Two of these run fore and aft, one on each side of a paper quadcopter, and join the front and rear cross members. Each also forms one face of two motor pockets and should meet a wall before the propellers do when the craft flies nose or tail first. Its outside is decorated.

Take the point midway between front and rear motors as datum, heights from the floor. Cross members, 1 mm thick, stand 35.65 and 45 mm ahead and behind. Each has a plain 1.0 mm slot, open at the top and ending 22 mm up; their lower edges are 13 mm up.

The motor cans are 8.5 mm across, 12 to 32 mm up and 40.3 mm ahead and behind. The front one stands outboard, the rear one inboard, each held against another plate 9.2 mm away, middle to middle. The 65 mm propellers turn on them, blades from 36 mm up and their tips at 38 mm. Yearly need: 6,000.

The plate opposite stands 9.2 mm away. With 1 mm card on both sides the gap is 8.2 mm for an 8.5 mm can, so the two plates bow and pinch it by 0.3 mm. Card does this well, and a laser cuts it without tooling.

The strip drops onto the cross members, so its four slots open downward and end at 22 mm. The mating slots are plain; these narrow to 0.85 mm over the last 1.5 mm and hold.

It is 19 mm high, from 13 to 32 mm, which supports the can along its length and passes under the blades. The blades reach 40.3 + 32.5 = 72.8 mm from the datum. The bumper ends reach 80 mm, 7.2 mm further, and are 7 mm high. The craft leans into its flight, and the tips turn 6 mm above the bumpers' top. Ends at 75 mm would lead by only 2.2 mm, and by 20° of lean (6 × tan 20° = 2.2 mm) the tips would strike the wall first. The lead of 7.2 mm lasts to 45°, where the lean takes 6 mm of it.

Grass is cut through the free middle, away from the slots, with about 3 mm left above and below. One outline serves both sides of the craft, with the opposite face outward.

The model, in FreeCAD:

```python
"""Side strip, drawn flat: x runs aft from the datum, y up from the floor."""

import FreeCAD as App
import Part
from FreeCAD import Vector

T = 1.0  # board, green on both faces, so a left piece is the right one turned over
SLOT = T  # guides the board without drag
THROAT, THROAT_L, THROAT_RAMP = 0.85, 1.5, 0.5  # in one plate of each crossing the slot's end pinches the other by 0.15
LEAD_IN = 0.4  # chamfer at each slot's mouth
CORNER = 2.5
MOTOR_D = 8.5
POCKET_GRIP = 0.15  # on the can, between the two cross strips
POCKET_Y = MOTOR_D - POCKET_GRIP + T
CROSS_Y = 45
INNER_Y = CROSS_Y - POCKET_Y
FRAME_LOW, FRAME_TOP = 13, 32
LAP = 22  # height at which crossing slots stop on each other
BUMPER_LOW = 25
SHOULDER = 7.5  # full height runs on so far past the last crossing
SIDE_BUMPER = 35  # past the last crossing: leads the blade tips up to 45 degrees of lean
SIDE_GRASS = [
    [(-26.2, 16), (-24.4, 16), [(-23.8, 18.3)], (-22.3, 20.4), [(-24.8, 18.6)]],
    [(-16, 16), (-13.2, 16), [(-14.6, 19.2)], (-20, 18.9), [(-17.5, 18)]],
    [(-12.2, 16), (-9.4, 16), [(-11.4, 23.6)], (-18.6, 24.2), [(-13.6, 21.4)]],
    [(-8.2, 20.8), [(-7.1, 25)], (-6.6, 29), [(-8.9, 25)]],
    [(-8.4, 16), (-6.5, 16), [(-6, 19.5)], (-4.7, 23), [(-7.2, 19.8)]],
    [(-0.2, 15.8), (2.4, 15.8), [(2.8, 18.6)], (4.2, 21.3), [(2, 19.5)], (0.9, 17.6), [(0.1, 19)], (-1.4, 19.9), [(-0.6, 18)]],
    [(10.2, 17), [(11.6, 19.3)], (14.4, 20), [(13.6, 18.2)], (13.3, 16.2), (12.2, 18)],
    [(14.3, 15.8), (15.4, 15.8), [(17.4, 19.8)], (18.9, 23.5), [(16.9, 27.6)], (12, 27), [(15.4, 26.4)], (16.6, 23), [(15.4, 19.5)]],
    [(16.6, 15.8), (21, 15.8), [(23, 23)], (28.8, 27.4), [(22.4, 24.8)], (19.4, 19.6), [(18.4, 17.4)]],
    [(22, 15.8), (24.2, 15.8), [(26.4, 18.9)], (30.2, 21), [(25, 19.6)]],
]


def outline(*path):
    """A flat face. (x, y) is a corner, and a list holds the point of an arc between two corners."""
    corners = [(k, p) for k, p in enumerate(path) if isinstance(p, tuple)]
    edges = []
    for (k, a), (_, b) in zip(corners, corners[1:] + corners[:1]):
        between = path[(k + 1) % len(path)]
        if isinstance(between, tuple):
            edges.append(Part.LineSegment(Vector(*a), Vector(*b)).toShape())
        else:
            edges.append(Part.Arc(Vector(*a), Vector(*between[0]), Vector(*b)).toShape())
    return Part.Face(Part.Wire(edges))


def slot(x, y, toward, length):
    """A slot that stops at x, y and opens in the direction toward (degrees), with a lead-in at its mouth and a throat at its end."""
    side = [(0, THROAT / 2), (THROAT_L, THROAT / 2), (THROAT_L + THROAT_RAMP, SLOT / 2),
            (length - LEAD_IN, SLOT / 2), (length, SLOT / 2 + LEAD_IN), (length + 1, SLOT / 2 + LEAD_IN)]
    face = outline(*[(u, -v) for u, v in side], *side[::-1])
    face.Placement = App.Placement(Vector(x, y, 0), App.Rotation(Vector(0, 0, 1), toward))
    return face


def card(profile):
    """A plate of one board's thickness, about its middle plane."""
    return profile.translated(Vector(0, 0, -T / 2)).extrude(Vector(0, 0, T))


def half_strip(last, bumper):
    """One half of a frame strip, with its narrow bumper end beyond the last crossing."""
    plate = card(outline((0, FRAME_LOW), (last + SHOULDER, FRAME_LOW), (last + SHOULDER, BUMPER_LOW), (last + bumper, BUMPER_LOW),
                         (last + bumper, FRAME_TOP), (0, FRAME_TOP)))
    for x, y, r in ((last + SHOULDER, FRAME_LOW, 2), (last + bumper, BUMPER_LOW, CORNER), (last + bumper, FRAME_TOP, 1)):
        corner = [e for e in plate.Edges if e.CenterOfMass.distanceToPoint(Vector(x, y, 0)) < 1e-3]
        plate = plate.makeFillet(r, corner)
    return plate


half = half_strip(CROSS_Y, SIDE_BUMPER)
for y in (INNER_Y, CROSS_Y):
    half = half.cut(card(slot(y, LAP, -90, LAP - FRAME_LOW)))
strip = half.fuse(half.mirror(Vector(0, 0, 0), Vector(1, 0, 0))).removeSplitter()
for blade in SIDE_GRASS:
    strip = strip.cut(card(outline(*blade)))

result = strip
Part.show(result)
```
